An incubator door has a double-glazed window between two metal skins. Between each skin and the pane next to it is a 2 mm space, and I need the seal that fills it.

Everything is centred on the window. The skins are cut out to 190 × 488 mm with 20 mm corners. The panes are 220 × 518 mm with 35 mm corners, so glass and skin overlap by 15 mm.

The seal must hold the glass off the metal, keep wiping water and ethanol out of the door, and stop liquid foam that is later injected round the glazing from creeping onto the glass. The inner skin is stainless steel and follows the chamber between 5 and 50 °C, while the room stays at 20 to 25 °C. Each door takes two; that makes 2000 a year.

Glass against bare steel would bear on a few hard points and leak between them. A flat frame of EPDM rubber, 2 mm thick with adhesive on both faces, fills the space and seals by its bond. EPDM stands water and ethanol.

Its outside matches the pane, 220 × 518 mm. The opening is 184 × 482 mm, so the rubber shows 3 mm inside the skin's cut edge. A piece laid up to 3 mm out of place still covers that edge all round.

Stainless steel grows more than glass, and the room keeps the pane cooler than the inner skin. At worst the skin warms by 30 °C and the glass not at all: over 518 mm the difference is then 518 × 17 × 10⁻⁶ × 30 = 0.26 mm. That is 0.13 mm at each end, which 2 mm of rubber takes in shear.

I cut it in one piece with a steel-rule die. Four strips would waste less sheet, but they would leave a joint at each corner where water or foam could get through.

CAD program (OpenSCAD, mm):

```openscad
// Pane seal.

$fn = 96;

WINDOW = [190, 488];
WINDOW_R = 20;
PANE_LAP = 15;
SEAL_T = 2;

// Width, height and radius of the window, grown on every side.
function window(grow) = [WINDOW[0] + 2 * grow, WINDOW[1] + 2 * grow, WINDOW_R + grow];

module rounded_rectangle(outline) {
    r = outline[2];
    offset(r = r)
        square([outline[0] - 2 * r, outline[1] - 2 * r], center = true);
}

// An upright frame with round corners, each outline given as width, height and radius.
module slab(outline, start, end, opening) {
    translate([0, end, 0])
        rotate([90, 0, 0])
            linear_extrude(height = end - start)
                difference() {
                    rounded_rectangle(outline);
                    rounded_rectangle(opening);
                }
}

slab(window(PANE_LAP), 0, SEAL_T, window(-3));
```
